The duct leads air from a vacuum robot's dust box to its fan. Datum: the floor under the robot's centre, x right, y forward.

- The box's outlet is 84 x 12 mm, centred on x = 0, z = 62. It seals on a foam gasket with a 5 mm web, which the duct carries at y = −52.1.
- The fan's eye, 26 mm across, faces up at (28, 30.5). Its top is at z = 50, under a 3 mm foam ring of 37 mm.
- Posts for 2.2 mm screws end at z = 52.2, at (±55, −51.5), (−10, 18) and (62, 42).
- A 1.5 mm port frame stands below, from y = −52.1 to −50.6, up to z = 52.1, and needs backing.
- The roller housing swings up under the duct and must stop when its top, at y = −23, reaches z = 45.3.

The shell's ribs start at z = 75. Suction is 3,000 Pa. 60,000 a year.

There is little height here, so the duct is a flat tray in ABS, closed by a lid that is welded on at z = 68. Split that way, both halves come out of simple two-plate moulds, and the inside is 13.8 mm high.

In plan it narrows from the 84 mm port to a round end of 19 mm radius about the fan's eye. Walls and floor are 2 mm. Suction draws the 5,700 mm² of lid and the floor together with 17 N, which the upright walls carry. Four screwed ears hold the duct down.

The floor lies at z = 52.2 and squeezes the fan's 3 mm foam to 2.2. A flange 94 mm wide backs the box's gasket.

Two jobs for the neighbours cost only a rib each. One, 80 mm long, hangs behind the port frame and keeps it from leaning in. The other, 20 mm wide, reaches down to z = 45.3 and ends the roller housing's swing.

The model, in CadQuery:

```python
"""Duct."""

import math
import cadquery as cq

WALL = 2
DRAFT = 0.6
RIB_COVE = 0.6
SMALL_CLEAR = 2.5
PIVOT_Y = 58
ROLLER_Y = -23
ROLLER_Z = 19
HOOD_R = 20.5
FLOAT = 2.7  # degrees, 4 mm at the roller
PORT_W = 84
PORT_H = 12
GASKET_WEB = 5
OUTLET_Z = 62
PORT_Y = -52.1
FRAME_T = 1.5
FAN_AT = (28, 30.5)
FAN_EYE = 26
DUCT_Z, DUCT_TOP, DUCT_R = 52.2, 68, 19
DUCT_SCREWS = ((55, -51.5), (-55, -51.5), (-10, 18), (62, 42))


def span(x0, x1, y0, y1, z):
    return cq.Workplane(origin=((x0 + x1) / 2, (y0 + y1) / 2, z)).rect(x1 - x0, y1 - y0)


def hull(z, *circles):
    """A band stretched round circles (x, y, r), listed anticlockwise."""
    ways = [
        math.degrees(math.atan2(b[1] - a[1], b[0] - a[0]) - math.acos((a[2] - b[2]) / math.dist(a[:2], b[:2])))
        for a, b in zip(circles, circles[1:] + circles[:1])
    ]

    def on(c, way):
        return c[0] + c[2] * math.cos(math.radians(way)), c[1] + c[2] * math.sin(math.radians(way))

    band = cq.Workplane(origin=(0, 0, z)).moveTo(*on(circles[0], ways[-1]))
    for k, c in enumerate(circles):
        if k:
            band = band.lineTo(*on(c, ways[k - 1]))
        sweep = (ways[k] - ways[k - 1]) % 360
        band = band.threePointArc(on(c, ways[k - 1] + sweep / 2), on(c, ways[k]))
    return band.close()


def duct_body(z0, z1, inset=0.0):
    """The duct's plan, full size at z0 and narrowing toward z1."""
    corner, x, y = 5 - inset, PORT_W / 2 + WALL - 5.1, PORT_Y + 9
    side = PORT_W / 2 + WALL - inset
    # the right flank runs on down into the port box, so its corner stays inside the box
    run = 0.05
    low = (x + run * (x - FAN_AT[0]), y + run * (y - FAN_AT[1]), corner - run * (DUCT_R - 5))
    funnel = hull(z0, (-x, y, corner), low, (*FAN_AT, DUCT_R - inset)).extrude(z1 - z0, taper=DRAFT)
    return funnel.union(span(-side, side, PORT_Y + inset, y, z0).extrude(z1 - z0, taper=DRAFT))


flange = PORT_W / 2 + GASKET_WEB
roots = ((PORT_W / 2, PORT_Y + 3.2), (-PORT_W / 2, PORT_Y + 3.2), (10, 10), FAN_AT)
hood_top = ROLLER_Z + HOOD_R + WALL + (PIVOT_Y - ROLLER_Y) * math.sin(math.radians(FLOAT))
floor = DUCT_Z + WALL

outer = duct_body(DUCT_Z, DUCT_TOP).union(
    span(-flange, flange, PORT_Y, PORT_Y + WALL, DUCT_Z).extrude(DUCT_TOP - DUCT_Z, taper=DRAFT)
)
duct = outer
for at, root in zip(DUCT_SCREWS, roots):
    duct = duct.union(hull(DUCT_Z, (*at, 3), (*root, 3.1 if at[1] < 0 else 9)).extrude(WALL))

# ends the roller's float
duct = duct.union(span(-10, 10, ROLLER_Y - 1.5, ROLLER_Y + 0.5, DUCT_Z).extrude(hood_top - DUCT_Z, taper=DRAFT))

# backs the port frame
duct = duct.union(
    cq.Workplane(origin=(0, PORT_Y + FRAME_T + 0.85, DUCT_Z - 2.7)).rect(PORT_W - 4, 1.5).extrude(2.7)
)

duct = duct.cut(duct_body(DUCT_TOP, floor, WALL))

# coves round the floor and where the screw lugs meet the walls, but not on the port's face
walls = outer.solids().val()
coves = [
    e
    for e in duct.edges().vals()
    if all(abs(p.z - floor) < 0.01 for p in (e.startPoint(), e.positionAt(0.5), e.endPoint()))
    and e.positionAt(0.5).y > PORT_Y + 0.5
    and walls.isInside(e.positionAt(0.5), 1e-3)
]
duct = duct.newObject(coves).fillet(RIB_COVE)

# mouth
duct = duct.cut(
    span(-PORT_W / 2 + 0.3, PORT_W / 2 - 0.3, PORT_Y - 3, PORT_Y + 3, DUCT_TOP).extrude(
        OUTLET_Z - PORT_H / 2 - DUCT_TOP, taper=DRAFT
    )
)

# fan eye and screw holes
duct = duct.cut(
    cq.Workplane(origin=(0, 0, DUCT_Z))
    .pushPoints([FAN_AT])
    .circle(FAN_EYE / 2)
    .pushPoints(DUCT_SCREWS)
    .circle(SMALL_CLEAR / 2)
    .extrude(WALL)
)

result = duct
```
